A watch's rotor carries an eccentric journal 1.77 mm in diameter and 0.17 mm long, on which a 0.15 mm thick pawl lever with a 1.8 mm bore rocks to and fro. Measured downwards from the journal's lower end, a steel spigot 1.72 mm in diameter projects 0.4 mm, and a fixed bridge lies at 0.515 mm. The part wanted keeps the lever on its journal while the rotor spins, and also when the watch falls 1 m; the lever weighs only about 7 mg, and 200,000 parts are needed a year.

With so little mass to hold, a plain pressed ring will do, and no screw or clip has to fit into half a millimetre.

It is turned from brass C360 bar, drilled and reamed to 1.70 mm. On the 1.72 mm spigot this stretches the bore by 1.2%, beyond the brass's yield, so the ring grips by giving way. It should be replaced whenever it is taken off.

The outside is 2.7 mm, which overlaps the lever's bore by 0.45 mm all round. A thickness of 0.4 mm uses the spigot's whole length for grip and leaves 0.115 mm above the bridge.

CAD program (FreeCAD, mm):

```python
"""Pawl retainer. Z points up from its lower face, which lies 0.4 mm below the journal's lower end."""

import FreeCAD as App
import Part
from FreeCAD import Vector

RETAINER_SEAT = 1.7
RETAINER_D = 2.7
RETAINER_H = 0.4

outer = RETAINER_D
bore = RETAINER_SEAT
thickness = RETAINER_H

ring = Part.makeCylinder(outer / 2, thickness).cut(Part.makeCylinder(bore / 2, thickness))

result = ring
Part.show(result)
```
